Where a robot's camera cable leaves the shelf under the arm, its plug needs a cover that also holds the start of the cable's conduit.

Datum: the plug's axis on the shelf's top face; x, y along the shelf, z up.
- The plug is angled, 14 mm across, and stands 22 mm high. Its 4 mm cable leaves its side at z = 16, toward −x.
- Corrugated conduit, 20 mm outside, arrives along x at z = 16 and must hold against a light pull, yet come off by hand.
- The shelf is 14 mm thick, with 4 mm holes at x = 14, y = ±9 for 3.5 × 25 screws from below.
- The arm's round foot, radius 75 mm, is centred at (85, −54).
- A fixed cover passes at y = 40; a 25 mm finger gap must remain.
- Visible, indoors; 30 a year.

A crossing of two bores with a snap rib inside would need a slide and an undercut in a mould. For 30 pieces I print it in PA12 powder and paint it.

It is a block 46 × 30 × 31 mm with its upper edges rounded to 12 mm. The finger gap allows y = 15, which sets the 30 mm width. The end at x = 20 just clears the arm's foot: its near corner is √(65² + 39²) = 75.8 mm from the foot's centre.

A 17 mm bore rises round the plug and meets a 20.4 mm bore for the conduit, leaving 4.8 mm of wall at the sides and top. Seven millimetres inside the mouth the bore narrows to 18.6 mm in a 1 mm rib, which snaps into a groove of the conduit.

The conduit's bore stops at x = 9, so the screws at x = 14 bite in solid nylon. Their 2.8 mm pilots are 14 mm deep for 11 mm of screw.

With a closed floor the hood wouldn't go down over the plug with its cable on: beside the 14 mm plug the 17 mm bore leaves 3 mm at most, and the cable is 4 mm thick. So the floor under the conduit's bore has a slot 5 mm wide, from the plug's bore out through the end at x = −26. The hood drops over plug and cable, and the conduit is pushed in last. The slot also cuts through the rib at the bottom, and leaves it nine tenths of its round.

The model, in build123d:

```python
"""Conduit outlet. A hood over the camera cable's plug."""

from build123d import *

X = Vector(1, 0, 0)
Z = Vector(0, 0, 1)
SIDES = (1, -1)
HANGING = (Align.CENTER, Align.CENTER, Align.MAX)
TAPPING_PILOT = 2.8


def facing(way, points):
    return [Plane(point, z_dir=way).location for point in points]


def plan(points, z, way=Z):
    return facing(way, [(x, y, z) for x, y in points])


def outline(points):
    """A sketch through points (x, y), or (x, y, corner radius)."""
    with BuildSketch() as sketch:
        Polygon(*[tuple(p[:2]) for p in points], align=None)
        for x, y, radius in (p for p in points if len(p) == 3):
            fillet(sketch.vertices().sort_by_distance((x, y, 0))[0], radius)
    return sketch.sketch


def lathe_line(points):
    """Radius and z along a turned face given as (diameter, z) or (diameter, z, chamfer)."""
    flat = [Vector(p[0] / 2, p[1]) for p in points]
    line = []
    for k, (point, given) in enumerate(zip(flat, points)):
        if len(given) == 2:
            line.append(point)
        else:
            line += [point + (other - point).normalized() * given[2] for other in (flat[k - 1], flat[(k + 1) % len(flat)])]
    return [(round(p.X, 4), round(p.Y, 4)) for p in line]


def turned(points):
    """The half section of a turned piece, ready to revolve about z."""
    return Plane.XZ * outline(lathe_line(points))


def block(x, y, z, mode=Mode.ADD):
    """A box between two values of each of x, y and z, in the part that is being built."""
    spans = [sorted(span) for span in (x, y, z)]
    with Locations(tuple(low for low, high in spans)):
        Box(*(high - low for low, high in spans), align=Align.MIN, mode=mode)


def posts(spots, d, depth, mode=Mode.ADD):
    """Cylinders that hang from the spots, in the part that is being built."""
    with Locations(*spots):
        Cylinder(d / 2, depth, align=HANGING, mode=mode)


OUTLET_AT, OUTLET_W, OUTLET_ENDS, OUTLET_AXIS, CONDUIT_D = (-85, 54), 30, (-26, 20), 16, 20
CONDUIT_GRIP, CONDUIT_RIB = 7, (18.6, 1)  # so deep in a mouth, a rib of this bore and width snaps into the conduit's last groove
COUPLING_M = 16
CABLE_SLOT_W = 5  # for the plug's 4 mm cable
OUTLET_SCREWS = [(OUTLET_AT[0] + 14, OUTLET_AT[1] + side * 9) for side in SIDES]


def conduit_mouth(mouth, depth):
    """In the part that is being built: a bore with a rib, which the conduit snaps over."""
    rib, width = CONDUIT_RIB
    section = [(0, 0), (CONDUIT_D + 0.4, 0), (CONDUIT_D + 0.4, -CONDUIT_GRIP), (rib, -CONDUIT_GRIP - width), (CONDUIT_D + 0.4, -CONDUIT_GRIP - width), (CONDUIT_D + 0.4, -depth), (0, -depth)]
    revolve(mouth.location * turned(section), Axis(mouth.origin, mouth.z_dir), mode=Mode.SUBTRACT)


OUTLET_MOUTH = Plane((OUTLET_ENDS[0], 0, OUTLET_AXIS), z_dir=-X)

with BuildPart() as outlet:
    block(OUTLET_ENDS, (-OUTLET_W / 2, OUTLET_W / 2), (0, OUTLET_AXIS + OUTLET_W / 2))
    fillet(outlet.edges().filter_by(Axis.X).group_by(Axis.Z)[-1], OUTLET_W / 2 - 3)
    conduit_mouth(OUTLET_MOUTH, 9 - OUTLET_ENDS[0])
    posts(plan([(0, 0)], 0, -Z), COUPLING_M + 1, OUTLET_AXIS, Mode.SUBTRACT)
    block((OUTLET_ENDS[0], 0), (-CABLE_SLOT_W / 2, CABLE_SLOT_W / 2), (0, OUTLET_AXIS), Mode.SUBTRACT)  # the hood drops over the cable
    posts(plan([(x - OUTLET_AT[0], y - OUTLET_AT[1]) for x, y in OUTLET_SCREWS], 0, -Z), TAPPING_PILOT, 14, Mode.SUBTRACT)

result = outlet.part
```
